On the front of a vacuum furnace, 40 of which are built a year, this part carries a quartz pane of 172 x 12 mm, sealed by an O-ring of 158 x 3.5 mm, against full vacuum and against argon at up to 0.3 bar above the air. From the middle of its front face, a clamping ring 232 mm across presses on the pane through a 1 mm PTFE cushion, with six M5 screws on a 183 mm circle, the first 30° from horizontal, that reach 9.5 mm behind the face; a stainless neck tube of 156 mm outside and 150 mm bore ends 20 mm behind it. A shutter's M6 pivot passes 105 mm above the middle, ends 9 mm behind the face and takes a nut 10 mm across flats and 3 mm high, and the chamber's water jacket begins 53 mm behind the face.

Air presses the pane onto this flange with 0.101 × π/4 × 158² = 2.0 kN, so the pane needs a flat, continuous seat. I turn the flange from 304 hollow bar, which welds to the neck.

The pane's recess is 173 mm wide and 13 mm deep, equal to pane plus cushion. The clamping ring therefore comes to rest on the flange, and its screws can't bend the quartz. The O-ring's groove is 2.7 mm deep, a squeeze of (3.5 - 2.7) / 3.5 = 23%.

Only the hub, 196 mm across, is 24 mm thick: it holds the groove, the M5 threads and a 4 mm deep socket for the neck. Outside it a 4 mm rim backs the clamping ring and leaves 5 mm of the pivot's thread for its nut.

Front face, seat, groove and threads are finished after welding, because the heat distorts the seat, and quartz cracks on a warped one. Until then, face and seat each keep 1 mm of extra metal.

The model, in OpenSCAD:

```openscad
// Window flange.

$fn = 192;
eps = 0.01;

CLEAR_6 = 6.6;
PITCH_5 = 0.8;
DRILL_POINT = 140;
WELD_PLAY = 0.2;
NECK_D = 156;
NECK_BORE = 150;
WINDOW_D = 232;
WINDOW_FLANGE_T = 24;
WINDOW_PCD = 183;
WINDOW_HUB = 196;
WINDOW_RIM = 4;
PANE_D = 172;
PANE_T = 12;
CUSHION_T = 1;
WINDOW_SEAL = [158, 3.5];
SHUTTER_ARM = 105;

function circle_of(d, count, start = 0) =
    [for (i = [0 : count - 1])
        let (angle = start + 360 * i / count)
        [d / 2 * cos(angle), d / 2 * sin(angle)]];

function round_tenth(x) = round(10 * x) / 10;

module hole(d, z0, z1) {
    translate([0, 0, z0]) cylinder(d = d, h = z1 - z0);
}

// A turned round with both outer edges chamfered.
module disc(d, z0, z1, edge = 0.5) {
    rotate_extrude()
        polygon([
            [0, z0], [d / 2 - edge, z0], [d / 2, z0 + edge],
            [d / 2, z1 - edge], [d / 2 - edge, z1], [0, z1]
        ]);
}

// Chamfers the mouth, at z, of a bore that runs down.
module lead_in(d, z, size = 0.5) {
    translate([0, 0, z - size - eps])
        cylinder(r1 = d / 2 - eps, r2 = d / 2 + size + eps, h = size + 2 * eps);
}

// The drill for a thread.
function core_of(d, pitch) = round_tenth(d - pitch);

function point_of(d) = d / 2 / tan(DRILL_POINT / 2);

// Drilled down from z = 0; the drill's point lies beyond the depth.
module blind_hole(d, depth) {
    rotate_extrude()
        polygon([[0, -depth - point_of(d)], [d / 2, -depth], [d / 2, 0], [0, 0]]);
}

// Blind thread down from z = 0, drilled three pitches deeper.
module tapped_hole(d, pitch, depth) {
    hole(d, -depth, eps);
    blind_hole(core_of(d, pitch), depth + 3 * pitch);
}

function seal_depth(ring) = round_tenth(0.76 * ring[1]);

function seal_width(ring) = round_tenth(1.35 * ring[1]);

// A face groove that squeezes its O-ring by a quarter; the air presses the ring against the inner wall.
module seal_groove(ring, z) {
    depth = seal_depth(ring);
    rotate_extrude()
        translate([ring[0] / 2, z - depth])
            square([seal_width(ring), depth + eps]);
}

WINDOW_SCREWS = circle_of(WINDOW_PCD, 6, 30);

seat = -PANE_T - CUSHION_T;

difference() {
    union() {
        disc(WINDOW_D, -WINDOW_RIM, 0);
        disc(WINDOW_HUB, -WINDOW_FLANGE_T, -1);
    }
    hole(NECK_BORE, -WINDOW_FLANGE_T - eps, eps);
    hole(PANE_D + 1, seat, eps);
    hole(NECK_D + WELD_PLAY, -WINDOW_FLANGE_T - eps, 4 - WINDOW_FLANGE_T);
    lead_in(PANE_D + 1, 0);
    seal_groove(WINDOW_SEAL, seat);
    for (xy = WINDOW_SCREWS)
        translate(xy) tapped_hole(5, PITCH_5, 12);
    translate([0, SHUTTER_ARM])
        hole(CLEAR_6, -WINDOW_RIM - eps, eps);
}
```
